This is the rear cover of a robot's left upper arm, ten a year. People see it and may touch it. Datum: the shoulder's centre, x outward, y back, z up.

It fixes to the arm's bracket, which has two M3 threads at x ±8, z −42 in a face at y 32. The front cover meets it at y 22, the seam swinging forward to y 0 toward the elbow, and is screwed on from behind at x 37, z −52 and x 35, z −88. Inside, a drive ends in a 50 mm cap at y 61, centred on x 0, z 0. Below z −98 the elbow's frame turns ±80 degrees within a radius of 36 mm. On the chest side a 5 mm cable has to move freely past x −58, y 48, z −85 and x −47, y 28, z −56. Cover down to about z −175. It carries its own weight, the front cover's and a push of the hand.

With ten a year and a shape that curves both ways, this is a sintered PA12 shell, 2.5 mm thick, sanded and painted. No tool is needed.

The skin stands at y 71 behind the drive, so its inside clears the cap by 7.5 mm in the middle, but by only about 2 mm at the cap's rounded edge on the outward side. It tapers to about 41 mm at the lower end, still outside the turning frame. On the chest side the edge is cut back to about x −30 above z −118, so the cable hangs free. Below that the shell wraps round again.

Four hollow posts, 11 mm outside with a 7 mm bore, grow from the skin inward. Each ends in a 3 mm floor with a 3.4 mm hole. Two stand on the bracket at y 32. The other two end at y 22 and take the screws that draw the front cover on, so both covers hang on the same two bracket screws. The heads lie deep in the posts, away from sleeves and fingers. The seam has a 2 mm gap, which hides small errors of the sintering.

The model, in FreeCAD:

```python
"""Left upper arm back."""

import math
import FreeCAD as App
import Part
from FreeCAD import Vector

CLEAR = {2: 2.4, 2.5: 2.9, 3: 3.4, 4: 4.5, 5: 5.5, 6: 6.6, 8: 9}
SHELF_Z = -46
SHELF_T = 8
SHELF_BACK = 32
ARM_BACK_SCREWS = [(x, SHELF_Z + SHELF_T / 2) for x in (-8, 8)]
ARM_SEAM, ARM_SEAM_BENDS, ARM_SHELL_SCREWS = 22, (-116, -152), [(37, -52), (35, -88)]
WALL = 2.5
WELL_D = 11
WELL_BORE = 7
WELL_FLOOR = 3
ARM = [(*row, 2.8, 2.3, 4) for row in [(-184, -41, 40, -41, 41), (-150, -45, 39.5, -46, 45), (-126, -49, 41.5, -51, 50), (-92, -53, 48, -58, 58), (-58, -55, 53, -64, 66), (-26, -56, 53, -66, 71),
                                       (0, -56, 48, -65, 71), (15, -56, 41, -63, 70), (28, -56, 30, -60, 68), (42, -56, 10, -55, 64)]]
ARM_BACK_EDGE = [(-28, 14, 6), (0, 12), (30, 2), (46, 0), (62, -14, 1), (62, -178, 1), (-58, -174, 1), (-58, -124, 1), (-36, -118), (-28, -90), (-30, -40)]
X, Y = Vector(1, 0, 0), Vector(0, 1, 0)


def at_y(y, points):
    return [Vector(x, y, z) for x, z in points]


def rod(at, way, d, length):
    return Part.makeCylinder(d / 2, length, at, way)


def smooth(fine, spans, start, end):
    """A spline through even steps along these points; it leaves and arrives in the given directions."""
    run = [0]
    for a, b in zip(fine, fine[1:]):
        run.append(run[-1] + (b - a).Length)
    points, i = [fine[0]], 0
    for k in range(1, spans):
        s = run[-1] * k / spans
        while run[i + 1] <= s:
            i += 1
        points.append(fine[i] + (fine[i + 1] - fine[i]) * ((s - run[i]) / (run[i + 1] - run[i])))
    points.append(fine[-1])

    # Relax the inner slopes until the curvature is continuous at every point
    step = run[-1] / spans
    slopes = [start * step] + [Vector()] * (spans - 1) + [end * step]
    for _ in range(40):
        for k in range(1, spans):
            slopes[k] = ((points[k + 1] - points[k - 1]) * 3 - slopes[k - 1] - slopes[k + 1]) * 0.25

    poles = [points[0], points[0] + slopes[0] * (1 / 3)]
    poles += [points[k] * 2 - points[k + 1] + (slopes[k] * 2 + slopes[k + 1]) * (1 / 3) for k in range(1, spans)]
    poles += [points[-1] - slopes[-1] * (1 / 3), points[-1]]
    curve = Part.BSplineCurve()
    curve.buildFromPolesMultsKnots(poles, [4] + [1] * (spans - 1) + [4], [float(k) for k in range(spans + 1)], False, 3)
    return curve.toShape()


def cross_section(z, x0, x1, y0, y1, above, below, mid):
    """Two half superellipses across Z that meet at their widest line, mid."""
    x, half = (x0 + x1) / 2, (x1 - x0) / 2

    def arc(high, power):
        turns = [math.pi * k / 200 for k in range(201)]
        return [Vector(x + half * math.copysign(abs(math.cos(t)) ** (2 / power), math.cos(t)), mid + high * round(math.sin(t), 12) ** (2 / power), z) for t in turns]

    back = smooth(arc(y1 - mid, above), 12, Y, -Y)
    front = smooth(arc(y0 - mid, below)[::-1], 12, -Y, Y)
    return Part.Wire([back, front])


def evened(rows):
    """Rows at even steps, on curves that pass through the given ones and never overshoot them."""
    steps = [math.hypot(b[0] - a[0], max(abs(v - u) for u, v in zip(a[1:5], b[1:5]))) for a, b in zip(rows, rows[1:])]
    rates = [[(v - u) / h for u, v in zip(a, b)] for a, b, h in zip(rows, rows[1:], steps)]
    slopes = [rates[0], *([2 * p * q / (p + q) if p * q > 0 else 0 for p, q in zip(a, b)] for a, b in zip(rates, rates[1:])), rates[-1]]
    out, count = [], min(2 * len(rows) + 2, 26)
    for i in range(count):
        s, k = i * sum(steps) / (count - 1), 0
        while k < len(steps) - 1 and s > steps[k]:
            s, k = s - steps[k], k + 1
        t, h = s / steps[k], steps[k]
        out.append([(1 + 2 * t) * (1 - t) ** 2 * a + t * (1 - t) ** 2 * h * p + t * t * (3 - 2 * t) * b + t * t * (t - 1) * h * q for a, b, p, q in zip(rows[k], rows[k + 1], slopes[k], slopes[k + 1])])
    return out


def skin(rows, inset=0.0):
    """The smooth solid through the rows; with inset, the room that far inside it, which runs past its open ends."""
    rows = evened(rows)
    if inset:
        inner = []
        for k, row in enumerate(rows):
            a, b = rows[max(k - 1, 0)], rows[min(k + 1, len(rows) - 1)]
            slopes = [(b[i] - a[i]) / (b[0] - a[0]) * (-1) ** i for i in range(1, 5)]
            steepest = max(slopes, key=abs)
            rise = inset * steepest / math.hypot(1, steepest)
            inner.append([row[0] + rise, *(row[i] + (-1) ** i * (m * rise - inset * math.hypot(1, m)) for i, m in enumerate(slopes, 1)), *row[5:]])
        inner[0][0] = min(inner[0][0], rows[0][0] - 1)
        inner[-1][0] = max(inner[-1][0], rows[-1][0] + 1)
        rows = inner
    return Part.makeLoft([cross_section(*row) for row in rows], True, False, False, 8)


def trim_line(points, y):
    """A smooth closed curve inside these points, held into the corners that have a radius."""
    poles = []
    for before, point, after in zip(points[-1:] + points, points, points[1:] + points[:1]):
        p = Vector(point[0], y, point[1])
        if len(point) > 2:
            ways = [Vector(q[0], y, q[1]) - p for q in (before, after)]
            reach = [way * (min(1.5 * point[2], way.Length / 2.2) / way.Length) for way in ways]
            poles += [p + reach[0], p, p + reach[1]]
        else:
            poles.append(p)
    count = len(poles) + 1
    curve = Part.BSplineCurve()
    curve.buildFromPolesMultsKnots(poles, [1] * count, [float(k) for k in range(count)], True, 3)
    return Part.Face(Part.Wire([curve.toShape()]))


def from_front(points, y0=-300, y1=300):
    return trim_line(points, y1).extrude(-Y * (y1 - y0))


def arm_half(s):
    """What lies before (-1) or behind (1) the upper arm's seam, which swings forward above the elbow."""
    high, low = ARM_SEAM_BENDS
    points = [(ARM_SEAM + s, 100), (ARM_SEAM + s, high), (s, low), (s, -200), (100 * s, -200), (100 * s, 100)]
    profile = Part.makePolygon([Vector(-100, y, z) for y, z in points + points[:1]])
    half = Part.Face(profile).extrude(X * 200)
    bends = [Vector(0, y, z) for y, z in points[1:3]]
    return half.makeFillet(30, [e for e in half.Edges if any(e.CenterOfMass.isEqual(p, 0.01) for p in bends)])


# Shell
back = skin(ARM).cut(skin(ARM, WALL))
back = back.common(arm_half(1)).common(from_front(ARM_BACK_EDGE))

# Hollow bosses whose floors take an M3 screw from outside
wells = at_y(ARM_SEAM, ARM_SHELL_SCREWS) + at_y(SHELF_BACK, ARM_BACK_SCREWS)
room = skin(ARM, WALL / 2)
back = back.fuse([rod(p, Y, WELL_D, 300).common(room) for p in wells]).removeSplitter()
back = back.cut([rod(p + Y * WELL_FLOOR, Y, WELL_BORE, 300) for p in wells])
back = back.cut([rod(p, Y, CLEAR[3], WELL_FLOOR) for p in wells])

result = back
Part.show(result)
```
